An empty drive bay breaks the shelf's shield. This part closes it again inside a plastic filler, earthing on all four sides while letting air through. The datum is the centre of its rear face.

- Clamped between two mouldings, on 4.7 mm spigots at ±18.75 mm.
- Earthed surfaces: 8.5 mm above, and cage walls at ±38.2 mm. Below, either a neighbour's sprung contacts press up 12 mm forward, or a plain floor lies 7.7 mm down.
- The front moulding is 76 x 15 mm. It gives room 2.3 mm deep: on top 72 mm wide, from 12.2 to 15.2 mm forward; at the sides 12 mm high, to 19.2 mm. Shallow beds, 72 mm wide, run from its rear to 15.2 mm forward: 0.5 mm deep on top, 0.2 mm deep below. Both start 1.1 mm deep at the rear edge and slope to these depths over 1.8 mm.
- Air windows behind: two, 12 x 8 mm, centred at ±9 mm.

Contact is needed every 10 mm; air holes may be 4 mm across, with 90 mm² open. It slides in and out; keep the top's total force under 12 N. Air reaches 40 °C. Yearly need: 200,000.

Sliding contact on several sides suits one piece of spring strip: stainless 301, 0.2 mm thick, from a progressive die.

Fifteen top fingers at 4.5 mm pitch, one of them 7.8 mm wide, rise to crowns 9.2 mm above centre. The surface above presses them 0.7 mm. At 0.73 N/mm a single finger gives 0.5 N and the row about 8.5 N. Bending stress is about 285 MPa, under a third of full-hard yield. The tips turn down into the moulding so they cannot snag. Two fingers at each end, 5 mm wide, reach the cage.

Below, a flat land takes the neighbour's contacts, and 0.2 mm dimples touch a plain floor. Hexagonal holes, 3.2 mm across corners, leave about 104 mm² open at the windows.

Bends have an inside radius of 0.9 mm, or 1.2 mm at the ends, where they run along the rolling direction. The slits between fingers are 1.2 mm wide but about 12 mm long, so the shielding needs a test.

The part in CadQuery (millimetres):

```python
"""EMI spring."""

from math import cos, radians, sin
import cadquery as cq

WIDTH, HEIGHT = 76, 15  # of the front moulding
MID = HEIGHT / 2
SCREW_X = 18.75
SCREW_PLACES = [(-SCREW_X, 0), (SCREW_X, 0)]
SOCKET_D = 4.8
SEAT_L = 15
STRIP_T, BEND_R, END_BEND_R = 0.2, 0.9, 1.2  # the end fingers bend along the rolling direction
PLATE_INSET, END_INSET = BEND_R + STRIP_T, END_BEND_R + STRIP_T
PLATE_W, PLATE_H = WIDTH - 2 * END_INSET, HEIGHT - 2 * PLATE_INSET
FINGERS, FINGER_W, FINGER_PITCH, JOINED = 16, 3.3, 4.5, 10  # the 11th and 12th are one wide finger
SLIT_W, ROW_W = FINGER_PITCH - FINGER_W, (FINGERS - 1) * FINGER_PITCH + FINGER_W
GAP_XS = [(i + 1 - FINGERS / 2) * FINGER_PITCH for i in range(FINGERS - 1)]
SLIT_XS = GAP_XS[:JOINED] + GAP_XS[JOINED + 1:]
END_FINGER_W = 5  # two at each end
FINGER = [(81, 11), (52, 2.2)]  # each bend's angle and the straight after it; the neighbour presses the crown 0.7, with 0.5 N
END_FINGER = [(86, 11), (52, 1.6)]  # the cage presses the crown 0.6
LAND = [(90, 13.5)]
DIMPLE_D, DIMPLE_H, DIMPLE_Y = 0.8, 0.2, 6  # a row on the land, proud of the plastic, for the plain wall of an end bay
HEX_AF, HEX_PITCH, HEX_COLUMNS = 2.8, 3.6, 4
HEX_PLACES = [(c * HEX_PITCH * cos(radians(30)), r * HEX_PITCH)
              for c in range(-HEX_COLUMNS, HEX_COLUMNS + 1) for r in ((-1, 0, 1) if c % 2 else (-0.5, 0.5))]


def flange(section, legs, edge, radius=BEND_R):
    """Section of a flange that leaves the plate at x = edge and folds toward +y."""
    x, y, heading = edge, STRIP_T + radius, 0  # centre of the bend, and the way into it
    outer, inner = [], []
    for angle, length in legs:
        turns = [radians(heading + angle * part) for part in (0, 0.5, 1)]
        heading += angle
        dx, dy = length * cos(radians(heading)), length * sin(radians(heading))
        for side, r in ((outer, radius + STRIP_T), (inner, radius)):
            start, middle, bent = [(x + r * sin(a), y - r * cos(a)) for a in turns]
            side.append((start, middle, bent, (bent[0] + dx, bent[1] + dy)))
        x, y = x + dx, y + dy

    section = section.moveTo(*outer[0][0])
    for _, middle, bent, tip in outer:
        section = section.threePointArc(middle, bent).lineTo(*tip)
    section = section.lineTo(*inner[-1][3])
    for start, middle, bent, _ in reversed(inner):
        section = section.lineTo(*bent).threePointArc(middle, start)
    return section.close()


spring = (
    cq.Workplane("XZ")
    .rect(PLATE_W, PLATE_H)
    .pushPoints(HEX_PLACES).polygon(6, HEX_AF / cos(radians(30)))
    .pushPoints(SCREW_PLACES).circle(SOCKET_D / 2)
    .extrude(-STRIP_T)
    .pushPoints([(-PLATE_W / 2, 0), (PLATE_W / 2, 0)]).circle(SLIT_W / 2)
    .cutThruAll()
)

# Top flange and land
top = flange(cq.Workplane("ZY"), FINGER, PLATE_H / 2).extrude(ROW_W / 2, both=True)
land = flange(cq.Workplane("ZY"), LAND, PLATE_H / 2).extrude(ROW_W / 2, both=True).mirror("XY")
spring = spring.union(top).union(land)

# Slits, which part the top flange into fingers and end round in the plate
slits = (
    cq.Workplane("XZ")
    .pushPoints([(x, PLATE_H / 2 + MID / 2) for x in SLIT_XS])
    .slot2D(MID + SLIT_W, SLIT_W, 90)
    .extrude(-SEAT_L)
)
spring = spring.cut(slits)

# End fingers
end = (
    flange(cq.Workplane("XY", origin=(0, 0, SLIT_W / 2)), END_FINGER, PLATE_W / 2, END_BEND_R)
    .extrude(END_FINGER_W)
)
for finger in (end, end.mirror("XY")):
    spring = spring.union(finger).union(finger.mirror("YZ"))

# Dimples, embossed in the land
dimples = (
    cq.Workplane("XY", origin=(0, 0, -MID - DIMPLE_H))
    .pushPoints([(x, DIMPLE_Y) for x in GAP_XS])
    .eachpoint(cq.Solid.makeCone(DIMPLE_D / 2, DIMPLE_D / 2 + DIMPLE_H, DIMPLE_H))
)
spring = spring.union(dimples).cut(dimples.translate((0, 0, STRIP_T)))

result = spring
```
